Wet soil builds up on a caster's tyre until it jams in the fork, and something must knock it off. The tyre is 366 mm in diameter and 140 mm wide. Measured from its axle, the fork's top plate has its upper face 202 mm above and its rear edge 15 mm ahead. Two tapped M8 holes in that plate lie 35 mm ahead of the axle, 90 mm apart. A fixed part of the cart begins 15 mm above the plate. A clod can push the scraping edge upward with 300 N. Members of the cooperative should be able to change it with one spanner. Forty are made a year.

The edge has to stand close behind the top of the tyre, while its fixing is further forward on the fork. One strip of sheet with a single fold does both: a flat tongue bolted on the plate, and a lip turned down at its rear end.

The lip stands 60 mm behind the axle and ends 179 mm above it. That point is 189 mm from the axle, so about 6 mm stays between lip and tyre. At 150 mm the strip is 5 mm wider than the tyre on each side.

A 300 N push acts 95 mm behind the bolts: 28.5 N m. Across the two 9 mm holes, 132 mm of 3 mm sheet remains (198 mm³), which gives 144 MPa. S235 bears that, and a thinner sheet of 2 mm would not, at 324 MPa. With its bolt heads the scraper rises a little over 8 mm, inside the 15 allowed.

The bolts don't come out under the fixed part: an M8 x 12 must rise 9 mm to leave its thread, and its head would then stand 17 mm above the plate. So the caster is first turned a quarter, with the scraper toward the middle of the cart. There the middles of both bolts lie 15 mm outside that part's edge, and one 13 mm spanner does the rest.

CAD program (FreeCAD, mm):

```python
"""Scraper: x from the wheel's middle, y forward and z up from the ground under the cart's rear axle. The caster's axle lies at y 1650, z 183."""

import math
import FreeCAD as App
import Part
from FreeCAD import Vector

FORK_TOP = 385
SCRAPER_T, SCRAPER_BOLTS = 3, [(-45, 1685), (45, 1685)]

# The section of a bent sheet, with SCRAPER_T as the inner radius
inner, outer = SCRAPER_T, 2 * SCRAPER_T
bend = Vector(-75, 1590 + inner, FORK_TOP - inner)
diagonal = Vector(0, -math.sqrt(0.5), math.sqrt(0.5))

a = Vector(-75, 1590, 362)
b = Vector(-75, 1590, bend.z)
c = Vector(-75, bend.y, FORK_TOP)
d = Vector(-75, 1705, FORK_TOP)
e = Vector(-75, 1705, FORK_TOP + SCRAPER_T)
f = Vector(-75, bend.y, FORK_TOP + SCRAPER_T)
g = Vector(-75, 1590 - SCRAPER_T, bend.z)
h = Vector(-75, 1590 - SCRAPER_T, 362)

section = Part.Wire([
    Part.LineSegment(a, b).toShape(),
    Part.Arc(b, bend + diagonal * inner, c).toShape(),
    Part.LineSegment(c, d).toShape(),
    Part.LineSegment(d, e).toShape(),
    Part.LineSegment(e, f).toShape(),
    Part.Arc(f, bend + diagonal * outer, g).toShape(),
    Part.LineSegment(g, h).toShape(),
    Part.LineSegment(h, a).toShape(),
])
scraper = Part.Face(section).extrude(Vector(150, 0, 0))

for x, y in SCRAPER_BOLTS:
    scraper = scraper.cut(Part.makeCylinder(9 / 2, 20, Vector(x, y, FORK_TOP - 10)))

result = scraper
Part.show(result)
```
